- Gives an oily hand a sure hold on a wrench handle.
- Datum: the grip's front face, measured rearward.
- It covers a rigid polypropylene core, 75 mm long, that has a bed 1.5 mm deep. The bed's curved front edge runs from 16.7 mm on the centreline of each broad face to about 5.5 mm at the sides; its rear edge runs from 60 mm to about 68 mm.
- An oval island on each broad face, 34 × 11.4 mm and centred at 38.5 mm, must stay uncovered.
- The surface must meet the core flush, with no edge to catch or peel.
- The hand pulls sideways with up to 410 N, and also along the handle when changing its length.
- Grease, damp and knocks; 50,000 a year.

Hold and bond settle the choice: a thermoplastic elastomer, moulded straight over the polypropylene core. This needs no glue, and the core keeps the skin from shrinking out of shape.

The skin fills the 1.5 mm bed and ends at the core's steps, flush with the surface. It has no thin, exposed lip that a thumb could roll up. One piece runs right round the handle and encloses both ovals, so it can't slide off even where the bond is weak.

Two shallow finger steps on each side, centred at 27.5 and 49.5 mm, help the hand pull along the handle. They are only about 0.45 mm deep, which leaves about 1 mm of skin beneath them. The gate sits at the widest place, on the side.

The model, in CadQuery:

```python
"""Grip skin."""

import math
import cadquery as cq

GRIP_L = 75
BUTT_R = 40
SKIN_T = 1.5
GRIP_ROWS = [(0, 8.3, 8.3), (-22, 10.6, 9.3), (-44, 11.5, 9.7), (-60, 11.2, 9.3), (-GRIP_L - 1, 10.2, 8.3)]
BADGE_X, BADGE_A, BADGE_B = -38.5, 17, 5.7
FRONT_EDGE = [(-16.7, 0), (-15.8, 2.7), (-13, 4.5), (-9.5, 5.9), (-6.5, 7.8), (-4.8, 10)]
REAR_EDGE = [(-60, 0), (-61.2, 4.2), (-64.3, 7), (-67.2, 9.5), (-68.8, 12)]
STEPS, STEP_L, STEP_DEPTH = (-27.5, -49.5), 8, 0.45


def grip_form(less_wide=0, less_thick=0):
    rows = [
        cq.Workplane("YZ", origin=(x, 0, 0)).ellipse(wide - less_wide, thick - less_thick).val()
        for x, wide, thick in GRIP_ROWS
    ]
    return cq.Workplane(obj=cq.Solid.makeLoft(rows))


def grip_outside():
    """Core and skin as one, with the domed butt and the finger steps."""
    top = (STEP_L + 3.5) / 2
    bottom = top - 4 / math.tan(math.radians(50))
    steps = cq.Workplane("XY")
    for x in STEPS:
        steps = steps.polyline([(x - bottom, 8.5), (x + bottom, 8.5), (x + top, 12.5), (x - top, 12.5)]).close()
    steps = steps.revolve(360, (0, 0, 0), (1, 0, 0)).cut(grip_form(STEP_DEPTH, -0.35))

    return (
        grip_form()
        .intersect(cq.Workplane("XY", origin=(BUTT_R - GRIP_L, 0, 0)).sphere(BUTT_R))
        .faces("<X or >X").edges().fillet(0.8)
        .cut(steps)
    )


def skin_room():
    """What the skin takes from the grip: all but the two ends, the oval and the core beneath."""
    sections = []
    for z, draft in ((-12, 0.35), (0, 0), (12, 0.35)):
        front, rear = (
            [(x + shift, -y) for x, y in edge[:0:-1]] + [(x + shift, y) for x, y in edge]
            for edge, shift in ((FRONT_EDGE, draft), (REAR_EDGE, -draft))
        )
        sections.append(
            cq.Workplane("XY", origin=(0, 0, z))
            .spline(front)
            .lineTo(BADGE_X, 15)
            .lineTo(*rear[-1])
            .spline(rear[::-1])
            .lineTo(BADGE_X, -15)
            .close()
            .val()
        )
    oval = cq.Workplane("XY", origin=(BADGE_X, 0, 0)).ellipse(BADGE_A, BADGE_B).extrude(15, both=True)
    return cq.Workplane(obj=cq.Solid.makeLoft(sections, True)).cut(oval).cut(grip_form(SKIN_T, SKIN_T))


result = grip_outside().intersect(skin_room())
```
